This part joins a folding drone arm to the hub. Datum: the fold axis at mid-width, x outward, z up.

- It stands between 2 mm hub plates at z −18 and +26, which may be drilled for M3. Side walls end 19.4 mm from mid-width.
- The arm has two ears, 30 mm over their outsides, on a 6 mm pin. Open, their flat backs stand upright at x −3.5, up to z 15. Folded 92° down, the arm hangs 4° short of plumb, and a 16 mm wide heel on it must meet a stop 15 mm from the axis.
- A 23 mm wide hook turns on a pivot at (−19, 4.5), 35 mm long, with 7 and 5 mm ends and an M3 end screw. The pivot is an eccentric: the hook's own axis lies 0.4 mm off it.
- A 7 mm wide latch lever is screwed to the hook. Its tail, 2.4 mm thick, hangs at x −24.1 down through the bottom plate. It swings 16° outward to free the arm, and must stop against this block 3° inward of its locked place.
- A 4.7 mm spring stands at x −33.6, on an M6 plug fitted from below.
- Three 5 mm leads pass through.
- Loads: 47 N·m upward, 4 kN at pin and stop; hook 1.9 kN.
- 1,200 a year.

Everything crosses in this block: arm, latch, spring and leads. I mill it from 7075-T6, because the stop and the pin bores see high local pressure, and anodise it.

It is 38 mm wide. A 30.2 mm fork takes the ears and leaves two 3.9 mm cheeks. Each carries 2 kN on 6 × 3.9 mm, or 85 MPa. The fork's floor at x −3.5 is the thrust stop. The ears bear there on about 38 mm², so 4 kN gives 105 MPa.

Behind it a 23.4 mm channel holds the hook. An 8.4 mm tower in the channel shrouds the spring and leaves a 7.5 mm lane on each side for leads. The foot's front face leans 4°, so the folded heel meets it flat.

Six M3 screws hold the block from above and four from below. The plates' couple is 47.4 / 0.046 = 1.03 kN, or 172 N and 258 N a screw. Side windows open the lanes for the leads.

The part in CadQuery (millimetres):

```python
"""Root block."""

from math import acos, atan2, cos, degrees, hypot, radians, sin
import cadquery as cq

LEAD_IN, PIN_LEAD_IN = 0.5, 0.3
M3, M6 = 3, 6
CLEAR_M3 = 3.2
PITCH = {M3: 0.5, M6: 1}
THREAD_DEPTH, DRILL_DEPTH = 7.5, 10
SUNK_M3 = 6.8  # countersink for ISO 10642
HUB_H = 44
FOLD_UP = 18
DIHEDRAL, FOLD = 6, 92
BLOCK_W, BLOCK_TOP, BLOCK_BEVEL = 38, HUB_H - FOLD_UP, 0.6
BLOCK_BACK = -54.5
STOP_X = -3.5
CHEEK_R, CHEEK_TOP, CHEEK_UNDER = 6.5, 15, 8
NOTCHES = [(-25, -10.5, 11), (-47.5, -33, 8)]  # from, to, bottom
WINDOW = (-47, -21, -14, 0)
MILLED_R = 3.3
TOP_SCREWS, FOOT_SCREWS, SCREW_Y = (-7, -29, -51), (-17.5, -51), 15.25
RELIEF_X, RELIEF_TOP, RELIEF_R = -7, 8.5, 2.5
CHANNEL = 23.4
CHANNEL_R = 7.2
WEB_BACK, WEB_TOP = -39, WINDOW[2]
TAIL_NOTCH_W, TAIL_NOTCH_H, TAIL_NOTCH_BACK = 8.6, 4.5, -27.3
TOWER_W, TOWER_TOP = 8.4, -1  # it shrouds the latch's spring and parts the two lanes for the motor leads
PIN_D = 6
END_PLAY = 0.2
AXIS_UP = 3
HEAD_W = 30
KEEL_DROP = 18
FORK = HEAD_W + END_PLAY
PIVOT_AT, ECCENTRIC, ECCENTRIC_SET = (-19, 4.5), 0.4, 108
PIVOT_HEAD_D = 7
PIVOT_END_D = 5
PIVOT_FLOOR = 3
PIVOT_L = BLOCK_W - PIVOT_FLOOR
LATCH_AT = (PIVOT_AT[0] + ECCENTRIC * cos(radians(ECCENTRIC_SET)), PIVOT_AT[1] + ECCENTRIC * sin(radians(ECCENTRIC_SET)))
LATCH_T = 2.4
LATCH_DROP, LATCH_R = 3, 1.7  # degrees that the lever drops past its locked place when the arm is folded; corner radius at its tail
TAIL_X = -5
SPRING_X = -14.5
PLUG_H = 4
PLUG_SUNK = 0.3
PLUG_THREAD = 6
SPRING_FOOT = (LATCH_AT[0] + SPRING_X, 0, PLUG_SUNK + PLUG_H - FOLD_UP)
TOP = cq.Plane((0, 0, BLOCK_TOP), (1, 0, 0), (0, 0, 1))
FOOT = cq.Plane((0, 0, -FOLD_UP), (1, 0, 0), (0, 0, -1))


def turned(point, angle):
    """A point of the plane, turned about the origin."""
    c, s = cos(radians(angle)), sin(radians(angle))
    return (point[0] * c - point[1] * s, point[0] * s + point[1] * c)


def near(body, *points):
    """The edges across a body that lie nearest to these points of its side view."""
    return [body.edges(cq.selectors.NearestToPointSelector((x, 0, z))).val() for x, z in points]


def lever_edge(x, height, swing):
    """Where an upright edge of the latch lever crosses this height above the fold pin, when the lever has swung so far."""
    return LATCH_AT[0] + (x - (height - LATCH_AT[1]) * sin(radians(swing))) / cos(radians(swing))


TAIL_STOP = lever_edge(TAIL_X - LATCH_T / 2, TAIL_NOTCH_H - FOLD_UP, -LATCH_DROP)  # the front of the tower


def pocket(x, z, length, width, height, radius):
    """A cutter with rounded upright corners, from x forwards and from z upwards."""
    return (
        cq.Workplane("XY")
        .box(length, width, height, centered=(False, True, False))
        .edges("|Z")
        .fillet(radius)
        .translate((x, 0, z))
    )


def tapped(body, plane, points, d, depth=THREAD_DEPTH, drilled=DRILL_DEPTH):
    """Blind tapped holes, down from these points of the plane."""
    return (
        body.copyWorkplane(cq.Workplane(plane))
        .pushPoints(points)
        .hole(d, depth)
        .pushPoints(points)
        .hole(d - PITCH[d], drilled)
    )


# The front of foot and web is the plane that the folded arm's heel meets.
hang = radians(FOLD - DIHEDRAL)
toe = ((AXIS_UP - KEEL_DROP + FOLD_UP * cos(hang)) / sin(hang), -FOLD_UP)
instep = turned((CHEEK_UNDER, AXIS_UP - KEEL_DROP), DIHEDRAL - FOLD)
knee = (RELIEF_X, (RELIEF_X * cos(hang) - CHEEK_UNDER) / sin(hang))
touch_angle = degrees(atan2(knee[1], knee[0]) + acos(CHEEK_R / hypot(*knee)))
touch = turned((CHEEK_R, 0), touch_angle)
notches = [p for x0, x1, z in NOTCHES for p in ((x1, BLOCK_TOP), (x1, z), (x0, z), (x0, BLOCK_TOP))]
block = (
    cq.Workplane("XZ")
    .polyline([
        (CHEEK_R, 0), (CHEEK_R, CHEEK_TOP), (STOP_X, CHEEK_TOP), (STOP_X, BLOCK_TOP), *notches,
        (BLOCK_BACK, BLOCK_TOP), (BLOCK_BACK, -FOLD_UP), toe, instep, knee, touch,
    ])
    .threePointArc(turned((CHEEK_R, 0), touch_angle / 2), (CHEEK_R, 0))
    .close()
    .extrude(BLOCK_W / 2, both=True)
)
milled = near(block, (STOP_X, CHEEK_TOP), instep, *[p for p in notches if p[1] < BLOCK_TOP])
block = block.newObject(milled).fillet(MILLED_R)
block = block.newObject(near(block, (CHEEK_R, CHEEK_TOP))).fillet(1.5)

# The windows go in as far as the spring's tower, and so open a lane for the motor leads on each side of it.
lane = (BLOCK_W - TOWER_W) / 2
window = (
    cq.Workplane("XY")
    .box(WINDOW[1] - WINDOW[0], lane, WINDOW[3] - WINDOW[2])
    .edges("|Y")
    .fillet(MILLED_R)
    .translate(((WINDOW[0] + WINDOW[1]) / 2, (TOWER_W + lane) / 2, (WINDOW[2] + WINDOW[3]) / 2))
)
block = block.cut(window).cut(window.mirror("XZ"))
block = block.faces("<Y or >Y").edges().chamfer(BLOCK_BEVEL)

# Channel for the latch and the leads, which pass under the hook and the fold pin; a web is left at the bottom.
block = (
    block.cut(
        cq.Workplane("XY", origin=(0, 0, TOWER_TOP))
        .box(3 * HUB_H, CHANNEL, HUB_H, centered=(True, True, False))
    )
    .cut(pocket(TAIL_STOP, WEB_TOP, HUB_H, CHANNEL, HUB_H, CHANNEL_R))
    .cut(pocket(WEB_BACK - HUB_H, -FOLD_UP, HUB_H, CHANNEL, HUB_H, MILLED_R))
    .cut(pocket(TAIL_NOTCH_BACK, -FOLD_UP, HUB_H, TAIL_NOTCH_W, TAIL_NOTCH_H, LATCH_R))
)

# Fork for the arm's ears, with a lead-in. Its floor is the stop that carries the thrust.
mouth = [(STOP_X, FORK / 2), (CHEEK_R - LEAD_IN, FORK / 2), (CHEEK_R, FORK / 2 + LEAD_IN)]
fork = (
    cq.Workplane("XY", origin=(0, 0, -FOLD_UP))
    .polyline(mouth + [(x, -y) for x, y in reversed(mouth)])
    .close()
    .extrude(HUB_H)
)
relief = (
    cq.Workplane("XY")
    .box(2 * CHEEK_R, FORK, HUB_H, centered=(False, True, False))
    .edges("|X")
    .fillet(RELIEF_R)
    .translate((RELIEF_X, 0, RELIEF_TOP - HUB_H))
)
block = block.cut(fork).cut(relief)

block = (
    block.copyWorkplane(cq.Workplane("XZ", origin=(0, -BLOCK_W / 2, 0)))
    .cskHole(PIN_D, PIN_D + 2 * PIN_LEAD_IN, 90, BLOCK_W)
)
block = (
    block.copyWorkplane(cq.Workplane("ZX", origin=(PIVOT_AT[0], BLOCK_W / 2, PIVOT_AT[1])))
    .cskHole(PIVOT_HEAD_D, PIVOT_HEAD_D + 2 * PIN_LEAD_IN, 90, BLOCK_W / 2)
)
block = (
    block.copyWorkplane(cq.Workplane("ZX", origin=(PIVOT_AT[0], BLOCK_W / 2, PIVOT_AT[1])))
    .hole(PIVOT_END_D, PIVOT_L)
)
block = (
    block.copyWorkplane(cq.Workplane("XZ", origin=(PIVOT_AT[0], -BLOCK_W / 2, PIVOT_AT[1])))
    .cskHole(CLEAR_M3, SUNK_M3, 90, PIVOT_FLOOR)
)
block = tapped(block, FOOT, [(SPRING_FOOT[0], 0)], M6, PLUG_THREAD, HUB_H)
block = tapped(block, TOP, [(x, y) for x in TOP_SCREWS for y in (SCREW_Y, -SCREW_Y)], M3)
block = tapped(block, FOOT, [(x, y) for x in FOOT_SCREWS for y in (SCREW_Y, -SCREW_Y)], M3)

result = block
```
